We need the body of a DN100 three-way mixing valve for closed-circuit water, 5 to 120 °C at 16 bar, each one tested at 24 bar. Heights count from the bottom port's face, on the stem axis.

- Two in-line ports at 150 mm, faces 350 mm apart. All three flanges to ISO 7005-2, PN16.
- The in-line inlet feeds in above the plug, the bottom inlet below it; the outlet leaves between them. Kv at least 125.
- The plug is 101 mm across, enters from below and travels 30 mm. Upward, its 45° cone shuts a 95 mm opening whose 98 mm edge lies at 134.
- Downward it shuts on a screwed ring: M105 x 2, with a 112 mm shoulder seated at 72.
- At 275, a stem guide screws in 33 mm deep, M24 x 1.5. Its 34 mm collar sinks 4 mm, over an O-ring that needs a 25 mm bore.
- The actuator stands on that top face; its clamp pulls the guide up with 7 to 12 kN.

Yearly volume: 3,000.

Three flanged ports and two partitions in one pressure-tight piece call for a casting, and sand-cast iron suits 3,000 a year. The waterways are cored, with a print at each port.

Walls are mostly 11 mm. In the upper chamber, 72 mm in inside radius, the 24 bar test gives 2.4 × 72 / 11 = 15.7 N/mm² of hoop stress. The branches raise this locally, which the test has to cover.

The upper seat is cut straight into the iron, which saves a ring. It lies on a boss 3 mm below the partition, so only the boss is faced. The bottom port is bored to 114 mm to let the ring's 112 mm shoulder pass. The ring's thread, the upper seat and the neck thread share one axis, because the stem ties them together.

The flange backs slope 1° for draft and meet the body in 4 mm fillets. All 24 bolt holes are 19 mm, as the standard has them: 18 mm would pass M16 too, but miss the standard by 1 mm.

CAD program (CadQuery, mm):

```python
"""Body."""

import math
import cadquery as cq


def tan(degrees):
    return math.tan(math.radians(degrees))


def polar(radius, degrees, centre=(0, 0)):
    return centre[0] + radius * math.cos(math.radians(degrees)), centre[1] + radius * math.sin(math.radians(degrees))


FACE_TO_FACE, PIPE_Z, NECK_TOP = 350, 150, 275
FLANGE_D, FLANGE_T, RAISED_D, RAISED_T = 220, 24, 158, 3
BOLT_CIRCLE, BOLT_HOLE, BOLTS = 180, 19, 8
SAND_DRAFT, HUB_FILLET = 1, 4  # on the backs of the flanges
EDGE_BREAK = 0.5  # on the turned and drilled edges of the flanges and the neck
PORT_D, BYPASS_D, BYPASS_NECK_D, NECK_D = 100, 114, 138, 69
BULB_R, BULB_Z, WAIST_R, DOME_Z, DOME_R = 92, 114.5, 83, 174, 60
INLET = [(-156, 150, 64), (-138, 151, 63.5), (-110, 161, 61), (-80, 172, 58), (-50, 176, 56), (-15, 176, 55)]  # x, height, radius
COLLAR_X, COLLAR_R, OUTLET_END = 135, 65, (45, 116, 60)
PAD_W, PAD_H, PAD_Z, PAD_Y = 53, 24, 182, 86
WALL, FLOOR_Z, ROOF_Z = 11, 88, 137  # wall, and the mixing chamber between the partitions
SEAT_D = 95
SEAT_LAND = 1.5
SEAT_Z = 134
SEAT_BOSS_D = 102
RING_Z = 72
RING_THREAD = 105
INSERT_D = 34
INSERT_SINK = 4
INSERT_THREAD, INSERT_PITCH, INSERT_L = 24, 1.5, 33
SEAL_GAP = 2
SEAL_W = 3.4
NECK_SEAL_D = 21
PORTS = [
    cq.Plane((-FACE_TO_FACE / 2, 0, PIPE_Z), (0, 0, -1), (1, 0, 0)),
    cq.Plane((FACE_TO_FACE / 2, 0, PIPE_Z), (0, 0, 1), (-1, 0, 0)),
    cq.Plane.XY(),
]
BOLT_HOLES = [polar(BOLT_CIRCLE / 2, (k + 0.5) * 360 / BOLTS) for k in range(BOLTS)]
HOLE_BACKS = [(x, y, FLANGE_T + (FLANGE_D / 2 - abs(y)) * tan(SAND_DRAFT)) for x, y in BOLT_HOLES]


def turned(points):
    """The solid of revolution about z of a profile (radius, z)."""
    return cq.Workplane("XZ").polyline(points).close().revolve(360, (0, 0), (0, 1))


def branch(rows):
    circles = [cq.Workplane("YZ", origin=(x, 0, z)).circle(radius).val() for x, z, radius in rows]
    return cq.Workplane(obj=cq.Solid.makeLoft(circles))


def flange():
    """A flange from its face inward; the back slopes from the parting."""
    r, slope = FLANGE_D / 2 + 1, FLANGE_D / 2 * tan(SAND_DRAFT)
    return (
        cq.Workplane("YZ")
        .polyline([(-r, FLANGE_T), (0, FLANGE_T + slope), (r, FLANGE_T), (r, RAISED_T), (-r, RAISED_T)])
        .close()
        .extrude(r, both=True)
        .intersect(cq.Workplane("XY").circle(FLANGE_D / 2).extrude(2 * FLANGE_T, both=True))
        .union(cq.Workplane("XY").circle(RAISED_D / 2).extrude(RAISED_T))
    )


def bulb_radius(z, wall=0):
    return math.sqrt((BULB_R - wall) ** 2 - (z - BULB_Z) ** 2)


OUTLET = [(COLLAR_X, PIPE_Z, COLLAR_R), OUTLET_END]


def body_shell():
    """The outside of the casting, without its flanges."""
    low, high = (BULB_Z + way * math.sqrt(BULB_R**2 - r**2) for way, r in ((-1, BYPASS_NECK_D / 2), (1, WAIST_R)))
    crown = (NECK_D / 2, DOME_Z + math.sqrt(DOME_R**2 - (NECK_D / 2 - WAIST_R + DOME_R) ** 2))
    outline = (
        cq.Workplane("XY")
        .moveTo(0, FLANGE_T / 2)
        .lineTo(BYPASS_NECK_D / 2, FLANGE_T / 2)
        .lineTo(BYPASS_NECK_D / 2, low)
        .threePointArc((BULB_R, BULB_Z), (WAIST_R, high))
        .lineTo(WAIST_R, DOME_Z)
        .threePointArc(polar(DOME_R, 45, (WAIST_R - DOME_R, DOME_Z)), crown)
        .lineTo(NECK_D / 2, NECK_TOP)
        .lineTo(0, NECK_TOP)
        .close()
        .val()
    )
    bulb_ends = cq.selectors.NearestToPointSelector((BYPASS_NECK_D / 2, low, 0)) + cq.selectors.NearestToPointSelector((WAIST_R, high, 0))
    profile = cq.Sketch().face(outline).vertices(bulb_ends).fillet(5).reset()
    pad = (  # the name pad
        cq.Workplane("XZ")
        .center(0, PAD_Z)
        .rect(PAD_W + 2 * PAD_Y * tan(3), PAD_H + 2 * PAD_Y * tan(3))
        .extrude(PAD_Y, taper=3)
    )
    return (
        cq.Workplane("YZ")
        .placeSketch(profile)
        .revolve(360, (0, 0), (0, 1))
        .union(branch(INLET))
        .union(branch(OUTLET))
        .union(branch([OUTLET[0], (-INLET[0][0], PIPE_Z, COLLAR_R)]))
        .union(pad)
    )


def flanged_shell():
    shell = body_shell()
    for port in PORTS:
        shell = shell.union(cq.Workplane(obj=flange().val().moved(cq.Location(port))))
    for port in PORTS:

        def at_hub(edge):
            points = [port.toLocalCoords(p) for p in edge.positions([0, 0.5, 1])]
            return all(FLANGE_T < p.z < FLANGE_T + 2 and math.hypot(p.x, p.y) < RAISED_D / 2 for p in points)

        shell = shell.edges().filter(at_hub).fillet(HUB_FILLET)
    return shell


def mixing_chamber(grown=0):
    top, bottom = ROOF_Z + grown, FLOOR_Z - grown
    outline = (
        cq.Workplane("XY")
        .moveTo(0, bottom)
        .lineTo(bulb_radius(bottom, WALL - grown), bottom)
        .threePointArc((BULB_R - WALL + grown, BULB_Z), (bulb_radius(top, WALL - grown), top))
        .lineTo(0, top)
        .close()
        .val()
    )
    profile = cq.Sketch().face(outline).vertices("not <X").fillet(8 + grown).reset()
    return cq.Workplane("XZ").placeSketch(profile).revolve(360, (0, 0), (0, 1))


def inlet_chamber(grown=0):
    r, bottom, top = WAIST_R - WALL + grown, ROOF_Z + WALL - grown, DOME_Z + DOME_R - WALL + grown
    return (
        cq.Workplane("XY", origin=(0, 0, bottom))
        .circle(r)
        .extrude(top - bottom)
        .faces("<Z")
        .edges()
        .fillet(14 + grown)
        .faces(">Z")
        .edges()
        .fillet(DOME_R - WALL + grown)
    )


def waterways():
    """The cored rooms: port A leads over the upper partition, port AB out from between the two."""
    face, boss, rise = FACE_TO_FACE / 2, SEAT_BOSS_D / 2, ROOF_Z + 1 - SEAT_Z
    inlet = (
        branch([(x, z, r - max(WALL, r - PORT_D / 2)) for x, z, r in INLET])
        .union(branch([(-face, PIPE_Z, PORT_D / 2), (INLET[0][0], PIPE_Z, PORT_D / 2)]))
        .cut(mixing_chamber(WALL - 0.5))
        .union(inlet_chamber())
    )
    bypass = cq.Workplane("XY").circle(BYPASS_D / 2 + WALL).extrude(FLOOR_Z - 0.5).faces(">Z").edges().fillet(WALL)
    outlet = (
        branch([(COLLAR_X, PIPE_Z, PORT_D / 2), (*OUTLET_END[:2], OUTLET_END[2] - WALL)])
        .union(branch([(COLLAR_X, PIPE_Z, PORT_D / 2), (face, PIPE_Z, PORT_D / 2)]))
        .cut(inlet_chamber(WALL - 0.5))
        .cut(bypass)
        .union(mixing_chamber())
        .cut(turned([(0, SEAT_Z), (boss, SEAT_Z), (boss + rise, SEAT_Z + rise), (0, SEAT_Z + rise)]))
    )
    return inlet, outlet


SEAL_BORE = NECK_SEAL_D + 2 * SEAL_GAP
SEAL_FLOOR = -INSERT_SINK - SEAL_W
NECK_THREAD_END = NECK_TOP - INSERT_L - 4

seat, minor, sink, floor = SEAT_D / 2, (INSERT_THREAD - INSERT_PITCH) / 2, NECK_TOP - INSERT_SINK, NECK_TOP + SEAL_FLOOR
body = flanged_shell()
for room in waterways():
    body = body.cut(room)

# port B, the seat ring's thread M105x2, seat A and the neck's thread M24x1.5, on one axis
body = body.cut(turned([
    (0, 0), (BYPASS_D / 2, 0), (BYPASS_D / 2, RING_Z), (RING_THREAD / 2, RING_Z), (RING_THREAD / 2, FLOOR_Z + 1),
    (seat + SEAT_LAND, FLOOR_Z + 1), (seat + SEAT_LAND, SEAT_Z), (seat, SEAT_Z + SEAT_LAND), (seat, ROOF_Z + WALL + 1),
    (minor, ROOF_Z + WALL + 1), (minor, NECK_THREAD_END), (INSERT_THREAD / 2, NECK_THREAD_END),
    (INSERT_THREAD / 2, floor), (SEAL_BORE / 2, floor), (SEAL_BORE / 2, sink - 1), (SEAL_BORE / 2 + 0.5, sink),
    (INSERT_D / 2 + 0.5, sink), (INSERT_D / 2 + 0.5, NECK_TOP), (0, NECK_TOP),
]))

for port in PORTS:
    body = body.cut(cq.Workplane(port).pushPoints(BOLT_HOLES).circle(BOLT_HOLE / 2).extrude(FLANGE_T + 3))

for port in PORTS:

    def broken(edge):
        z = port.toLocalCoords(edge.Center()).z
        return abs(z) < 0.01 or (abs(z - RAISED_T) < 0.01 and abs(2 * edge.radius() - RAISED_D) > 1)

    body = body.edges().filter(broken).chamfer(EDGE_BREAK)
body = body.edges(">Z").chamfer(EDGE_BREAK)

# the backs of B's holes lie under the bulb, out of the countersink's reach
countersink = turned([
    (0, -2 * EDGE_BREAK), (BOLT_HOLE / 2 - EDGE_BREAK, -2 * EDGE_BREAK),
    (BOLT_HOLE / 2 + 2 * EDGE_BREAK, EDGE_BREAK), (0, EDGE_BREAK),
]).val()
for port in PORTS[:2]:
    body = body.cut(cq.Workplane(port).pushPoints(HOLE_BACKS).eachpoint(lambda place: countersink.moved(place), True))

result = body
```
